This plate is the underside of a 15 kg drone's hub and carries arms and legs. Datum: hub centre, x forward, y to the right, mm.

- Six hinge blocks at 30°, 90° and so on: M3 at radii 136 and 166, 12.5 either side of the arm's axis. The blocks' stops pass the plate's edge at radius 170.2.
- Six side panels at 0°, 60° and so on: 28 × 2 tabs at radius 145.5, ±32 along the side.
- M3 standoffs: radius 137.5 at 0°, 60° and so on; also (0, ±55) and (±66, ±48.5).
- Four leg sockets: M3 at (±52.5, ±58.5), (±79.5, ±58.5) and (±66, ±78).
- Lead bridge: M3 at (101, 0) and (123, 0); a 7 × 17 lead passes between, long side across x.
- Signal lead at (104.5, −55), aerial at (31, 129).
- A 3 g landing puts 110 N on each leg, 159 outboard of its socket.
- Outdoors; 200 a year.

The legs decide this plate: each brings 110 N × 0.159 m = 17.5 N·m into it through three screws. It is therefore 3 mm thick, routed from phenolic laminate in one outline.

The hexagon is 298 mm across flats. Six ears, 36 mm wide, run out to radius 170, so the blocks are supported almost to their faces and the stops clear the edge by 0.2 mm.

Tab slots are 2.2 mm wide and 30.6 mm long. Their round ends suit the cutter and leave 28.4 mm of straight slot for each tab. All screw holes are 3.2 mm. The lead gets an 8 × 19 mm window with 2 mm corners, the signal lead a 4 × 11 mm slot and the aerial a 6 mm hole.

The weak spot is strength. Bending is estimated at 135 MPa in that landing, which leaves phenolic no margin. A plate that flies should be cut to the same outline in carbon-epoxy sheet.

The part in build123d (millimetres):

```python
"""Lower plate. z points down in flight: the inner face is at z = 0, the legs' side at z = 3."""

import math
from build123d import *

M3_CLEAR = 3.2
ARMS = 6
PITCH = 360 / ARMS
HUB_FLAT = 149
LOWER_T = 3  # it takes the legs' moments: 45 MPa standing at 15 kg on a slippery floor, 225 MPa at 5 g
EAR_R, EAR_HALF, EAR_ROOT, EAR_ROUND = 170, 18, 57, 3
PANEL_R = 145.5
TAB_AT = 32
SLOT_L, SLOT_W = 30.6, 2.2
RIM_STANDOFF_R = 137.5
HATCH_STANDOFFS = [(0, 55), (0, -55), (66, 48.5), (-66, 48.5), (66, -48.5), (-66, -48.5)]
LEAD_AT, LEAD_WINDOW, LEAD_SCREWS = 112, (8, 19, 2), 22
SIGNAL_AT, SIGNAL_SLOT = (104.5, -55), (4, 11)
AERIAL_AT, AERIAL_D = (31, 129), 6
HINGE_R = 171
BLOCK_SCREWS = [(x, y) for x in (-5, -35) for y in (-12.5, 12.5)]
SOCKET_X, SOCKET_Y = 66, 62
FLANGE_HOLES = [(-13.5, -3.5), (13.5, -3.5), (0, 16)]


def turned(point, angle):
    """A point of the plane, turned about the origin."""
    return tuple(Vector(*point[:2]).rotate(Axis.Z, angle))[:2] + tuple(point[2:])


SIDES = [k * PITCH for k in range(ARMS)]
EARS = [side + PITCH / 2 for side in SIDES]
RIM_STANDOFFS = [turned((RIM_STANDOFF_R, 0), side) for side in SIDES]
HINGE_SCREWS = [turned((HINGE_R + x, y), ear) for ear in EARS for x, y in BLOCK_SCREWS]
SOCKETS = [(side, x) for side in (0, 180) for x in (-SOCKET_X, SOCKET_X)]
SOCKET_SCREWS = [turned((x + u, SOCKET_Y + v), side) for side, x in SOCKETS for u, v in FLANGE_HOLES]
BRIDGE_SCREWS = [(LEAD_AT + side * LEAD_SCREWS / 2, 0) for side in (-1, 1)]
LOWER_HOLES = HINGE_SCREWS + RIM_STANDOFFS + HATCH_STANDOFFS + BRIDGE_SCREWS + SOCKET_SCREWS


def rounded(corners):
    """A polygon whose corners are (x, y) or (x, y, radius)."""
    points = [Vector(*corner[:2]) for corner in corners]
    bends = []
    for k, corner in enumerate(corners):
        here, radius = points[k], corner[2] if len(corner) > 2 else 0
        back, on = (points[k - 1] - here).normalized(), (points[(k + 1) % len(points)] - here).normalized()
        half = math.radians(back.get_angle(on)) / 2
        reach = radius / math.tan(half)
        bends.append((here + back * reach, here + (back + on).normalized() * radius * (1 / math.sin(half) - 1), here + on * reach))
    with BuildSketch() as sketch:
        with BuildLine():
            for (start, crown, end), following in zip(bends, bends[1:] + bends[:1]):
                if (end - start).length > 1e-6:
                    ThreePointArc(start, crown, end)
                if (following[0] - end).length > 1e-6:
                    Line(end, following[0])
        make_face()
    face = sketch.face()
    return face if face.normal_at().Z > 0 else -face


def hub_outline():
    ear = [turned((HUB_FLAT, EAR_ROOT, 2 * EAR_ROUND), -PITCH / 2), (EAR_R, -EAR_HALF, EAR_ROUND),
           (EAR_R, EAR_HALF, EAR_ROUND), turned((HUB_FLAT, -EAR_ROOT, 2 * EAR_ROUND), PITCH / 2)]
    return rounded([turned(corner, angle) for angle in EARS for corner in ear])


def tab_slots():
    """The two slots of one side."""
    with BuildSketch() as slots:
        with Locations((PANEL_R, -TAB_AT), (PANEL_R, TAB_AT)):
            SlotOverall(SLOT_L, SLOT_W, rotation=90)
    return slots.sketch


def lead_ways():
    """Ways through the lower plate for battery lead or tether, payload signal and aerial."""
    with BuildSketch() as ways:
        with Locations((LEAD_AT, 0)):
            RectangleRounded(*LEAD_WINDOW)
        with Locations(SIGNAL_AT):
            SlotOverall(SIGNAL_SLOT[1], SIGNAL_SLOT[0], rotation=90)
        with Locations(AERIAL_AT):
            Circle(AERIAL_D / 2)
    return ways.sketch


thickness = LOWER_T
holes = LOWER_HOLES
openings = lead_ways()

with BuildPart() as plate:
    with BuildSketch():
        add(hub_outline())
        for side in SIDES:
            add(tab_slots().rotate(Axis.Z, side), mode=Mode.SUBTRACT)
        add(openings, mode=Mode.SUBTRACT)
        with Locations(*holes):
            Circle(M3_CLEAR / 2, mode=Mode.SUBTRACT)
    extrude(amount=thickness)

result = plate.part
```
